Two small solenoid valves, 8.5 mm high, share one manifold in a belt-worn air unit, with 17.8 mm between its seat and the lid. From the middle of its underside, the valves stand at x -6.5 (fill) and 6.5 (vent), each with three ports at y 4, 0 and -4, sealed by O-rings of 1.5 x 1 mm, two M2 screws and a 1.2 mm coding pin. The fill valve links pump and fill line, or opens that line to the room at rest; the vent valve opens the vent line at rest. Both lines leave the -x end by 1.2 mm pins at y -4 (fill) and 4 (vent), and a sensor pin leaves the other end at y -4. A pump barb, a relief valve on the fill line and a bleed on the vent line have M3 studs. Under the case, a belt clip covers the floor from y 2.5 up. Pressure reaches 0.5 bar; 50 a year.

Small threads and flat sealing faces call for metal, so the block is milled from 6061-T6 bar, 26 × 24 × 8 mm. With the valves on it stands 16.5 mm high, under the 17.8 mm available.

The passages lie on two levels, 2.5 and 5.2 mm up, with at least 1.3 mm of metal between them. The lower level carries the fill and vent lines from end to end, so the sensor is in line with one and the bleed with the other. The upper one takes pump, relief valve and the two openings to the room. Every level passage is a straight hole from a side face, and its mouth takes a pin or a fitting or stays open to the room, so none needs a plug.

O-ring seats 0.8 mm deep squeeze the 1 mm rings by 20%. The fill valve stands turned round, which puts its common port over the fill line. A coding hole for each valve stops it seating the wrong way.

Between M2 and M3 threads 0.8 mm of metal is left, and between neighbouring O-ring seats 0.4 mm. Two more M2 holes fix the block from below.

The part in build123d (millimetres):

```python
"""Valve block."""

from build123d import *

PIN_HOLE_D = 1.25
BLOCK_L, BLOCK_W, BLOCK_H, BLOCK_CORNER = 26, 24, 8, 1
FILL_VALVE_X, VENT_VALVE_X = -6.5, 6.5
VALVE_TURNS = (180, 0)  # the fill valve stands turned round: each valve has its common port over its own line, and its normally open one to the room
PORT_PITCH = 4  # of a valve: common, normally open, normally closed, from +y to -y
UPPER_Z, LOWER_Z = 5.2, 2.5  # the two levels of galleries, drilled to the size of a pin's hole
VALVE_PORT_D, SEAT_D, SEAT_DEPTH = 1.5, 3.6, 0.8  # for O-rings 1.5 x 1
FITTING_THREAD = 3
FITTING_TAP_L = 3.75
FITTING_DRILL_L = 4.5
VALVE_SCREWS = [(-3.3, -8.6), (3.3, 8.6)]
CODE_AT = (3.3, -8.6)
CODE_HOLE_L = 2.5
BLOCK_SCREWS = [(0, -8), (0, 0)]  # both clear of the belt clip
BOTTOM = (Align.CENTER, Align.CENTER, Align.MIN)
CUT = Mode.SUBTRACT
VALVE_SEATS = [Pos(x, 0, BLOCK_H) * Rot(0, 0, turn) for x, turn in zip((FILL_VALVE_X, VENT_VALVE_X), VALVE_TURNS)]
VALVE_PORTS = [(x, k * PORT_PITCH) for x in (FILL_VALVE_X, VENT_VALVE_X) for k in (1, 0, -1)]
BLOCK_TAPPED = BLOCK_SCREWS + [tuple((seat * Pos(*screw)).position)[:2] for seat in VALVE_SEATS for screw in VALVE_SCREWS]
CODE_HOLES = [tuple((seat * Pos(*CODE_AT)).position)[:2] for seat in VALVE_SEATS]
COMMON_PORTS = [(FILL_VALVE_X, -PORT_PITCH), (VENT_VALVE_X, PORT_PITCH)]  # they reach the lower galleries; the vent valve's normally closed port is blind
GALLERIES = [  # mouth, way in, length, tapped M3
    ((FILL_VALVE_X, BLOCK_W / 2, UPPER_Z), (0, -1, 0), BLOCK_W / 2 - PORT_PITCH, True),  # from the pump
    ((-BLOCK_L / 2, 0, UPPER_Z), (1, 0, 0), BLOCK_L / 2 + FILL_VALVE_X, False),  # exhaust of the fill line, open while the fill valve rests
    ((-BLOCK_L / 2, -PORT_PITCH, LOWER_Z), (1, 0, 0), BLOCK_L / 2 + 0.5, False),  # fill line
    ((BLOCK_L / 2, -PORT_PITCH, LOWER_Z), (-1, 0, 0), BLOCK_L / 2 + 0.5, False),  # sensor, in line with it
    ((FILL_VALVE_X, -BLOCK_W / 2, UPPER_Z), (0, 1, 0), BLOCK_W / 2 - PORT_PITCH, True),  # relief valve, on the fill line
    ((-BLOCK_L / 2, PORT_PITCH, LOWER_Z), (1, 0, 0), BLOCK_L / 2 + 0.5, False),  # vent line
    ((BLOCK_L / 2, PORT_PITCH, LOWER_Z), (-1, 0, 0), BLOCK_L / 2 + 0.5, True),  # bleed, in line with it
    ((BLOCK_L / 2, 0, UPPER_Z), (-1, 0, 0), BLOCK_L / 2 - VENT_VALVE_X, False),  # exhaust of the vent line, open while the vent valve rests
]


def port_depth(port):
    return BLOCK_H - (LOWER_Z if port in COMMON_PORTS else UPPER_Z) + VALVE_PORT_D / 2


with BuildPart() as block:
    Box(BLOCK_L, BLOCK_W, BLOCK_H, align=BOTTOM)
    chamfer(block.edges().filter_by(Axis.Z), BLOCK_CORNER)
    for port in VALVE_PORTS:
        with Locations((*port, BLOCK_H)):
            CounterBoreHole(VALVE_PORT_D / 2, SEAT_D / 2, SEAT_DEPTH, port_depth(port))
    with Locations(*[(x, y, BLOCK_H) for x, y in BLOCK_TAPPED]):
        Hole(1)
    with Locations(*[(x, y, BLOCK_H) for x, y in CODE_HOLES]):
        Hole(VALVE_PORT_D / 2, CODE_HOLE_L)
    for mouth, way, length, tapped in GALLERIES:
        with Locations(Plane(mouth, z_dir=way)):
            Cylinder(PIN_HOLE_D / 2, length, align=BOTTOM, mode=CUT)
            if tapped:
                Cylinder(FITTING_THREAD / 2, FITTING_TAP_L, align=BOTTOM, mode=CUT)
                Cylinder(FITTING_THREAD / 2 - 0.25, FITTING_DRILL_L, align=BOTTOM, mode=CUT)

result = block.part
```
